In the payload bay of an underwater vehicle, one upright frame steadies the front ends of two 120 mm bottles and takes the front screws of a manipulator arm. All heights are from the lower hull's axis: the bottles lie at 84 above and 40 below; the keel channel overhead is 100 mm wide with its top at 165 and the tips of its 5 mm legs at 125, and M6 bolts cross the legs at 143; the arm's base lies flat against the frame at 108 below, with M8 screws 98 mm either side of centre. Foam beside the bottles is held by M8 rods at 86 either side and 22 above, each arm screw may pull or push with 1 kN in sea water, and three frames are built a year.

Everything lies in one plane, so the frame is a flat profile, laser-cut from 15 mm 6061-T6 plate and then drilled and tapped. Fifteen millimetres is enough for M8 threads in the bottom edge, 17 mm deep, with 3.5 mm of metal on either side.

Two horns stand outside the channel's legs with 0.3 mm play, and the M6 bolts pass through them. An arm screw sits 39 mm outboard of its horn, so 1 kN bends the horn, below its bolt, to 39,000 / 783 mm³ = 50 MPa. A push also bends it across the bolt's 6.6 mm hole, where 8.4 of the 15 mm remain, to 39,000 / 439 mm³ = 89 MPa; the plate yields at 240 MPa.

The bottles slide through 120.6 mm openings. The upper bottle reaches up between the channel's legs, so the frame is open at the top, and the keel closes it there. Below the lower bottle only 7.7 mm remains to tie the two sides together, which is the profile's narrowest place. Windows in both flanks save weight.

The model, in FreeCAD:

```python
"""Front frame, drawn lying flat: x runs across, y is the height above the lower hull's axis, and z goes through the plate. The spine is the keel channel."""

import math
import FreeCAD as App
import Part
from FreeCAD import Vector

SPINE_W, SPINE_H = 100, 40
SPINE_GAP = 125  # from a hull's axis to the tips of its spine's legs
SPINE_BACK = SPINE_GAP + SPINE_H
SPINE_BOLT = 22  # from the spine's back
BOTTLE = dict(d=120)
FRAME_T, FRAME_W, FRAME_BOTTOM, HORN_X = 15, 220, 108, 68
BOTTLE_Z = (-40, 84)
SLAB_ROD = (86, 22)
MOUNT_X = 98
PLAY = 0.3
PITCH = {8: 1.25}
CLEAR = {6: 6.6, 8: 9}
X, Y, Z = Vector(1, 0, 0), Vector(0, 1, 0), Vector(0, 0, 1)
SIDES = (-1, 1)


def outline(corners):
    """A face from corners (x, y) or (x, y, radius)."""
    points, ends, edges = [Vector(c[0], c[1], 0) for c in corners], [], []
    for k, corner in enumerate(corners):
        radius, here = corner[2] if len(corner) > 2 else 0, points[k]
        a = (points[k - 1] - here).normalize()
        b = (points[(k + 1) % len(points)] - here).normalize()
        angle = a.getAngle(b) / 2
        back = radius / math.tan(angle)
        middle = here + (a + b).normalize() * (radius / math.sin(angle) - radius) if radius else None
        ends.append((here + a * back, middle, here + b * back))
    for k, (start, middle, end) in enumerate(ends):
        if (start - ends[k - 1][2]).Length > 1e-6:
            edges.append(Part.LineSegment(ends[k - 1][2], start).toShape())
        if middle is not None:
            edges.append(Part.Arc(start, middle, end).toShape())
    return Part.Face(Part.Wire(edges))


def mirrored(corners):
    """The corners of the +x side, followed by those of the other."""
    return corners + [(-c[0], *c[1:]) for c in reversed(corners)]


def drill(part, diameter, depth, spots):
    """Holes from spots (point, normal), where the normal points out of the face."""
    for point, normal in spots:
        part = part.cut(Part.makeCylinder(diameter / 2, depth, point, normal * -1))
    return part


def tap(part, size, depth, spots):
    """Blind tapped holes, drilled two pitches deeper than the thread."""
    pitch = PITCH[size]
    part = drill(part, size, depth, spots)
    return drill(part, round(size - pitch, 1), depth + 2 * pitch, spots)


def tongue_screws(z, x):
    return [(Vector(side * x, SPINE_BACK - SPINE_BOLT, z), X * side) for side in SIDES]


def payload_frame():
    a, notch = FRAME_W / 2, SPINE_W / 2 + PLAY
    part = outline(mirrored([(a, -FRAME_BOTTOM, 3), (a, 112, 8), (HORN_X, 134), (HORN_X, SPINE_BACK, 8), (notch, SPINE_BACK), (notch, SPINE_GAP - 8)])).extrude(Z * FRAME_T)
    for side in SIDES:
        for low, high in ((-82, 0), (44, 96)):
            window = outline([(side * x, z, 5) for x, z in ((74, low), (a - 13, low), (a - 13, high - 5), (74, high))])
            part = part.cut(window.extrude(Z * FRAME_T))
    part = drill(part, CLEAR[8], FRAME_T, [(Vector(side * SLAB_ROD[0], SLAB_ROD[1], FRAME_T), Z) for side in SIDES])
    part = drill(part, CLEAR[6], HORN_X - notch, tongue_screws(FRAME_T / 2, HORN_X))
    return tap(part, 8, 17, [(Vector(side * MOUNT_X, -FRAME_BOTTOM, FRAME_T / 2), Y * -1) for side in SIDES])


def make_front_frame():
    part = payload_frame()
    for z in BOTTLE_Z:
        bore = Part.makeCylinder(BOTTLE["d"] / 2 + 0.3, FRAME_T, Vector(0, z, 0))
        bore.rotate(Vector(0, z, 0), Z, 90)  # keeps the seam in the open part of the bore
        part = part.cut(bore)
    return part.cut(Part.makeBox(60, 30, FRAME_T, Vector(-30, sum(BOTTLE_Z) / 2 - 15, 0)))


result = make_front_frame()
Part.show(result)
```
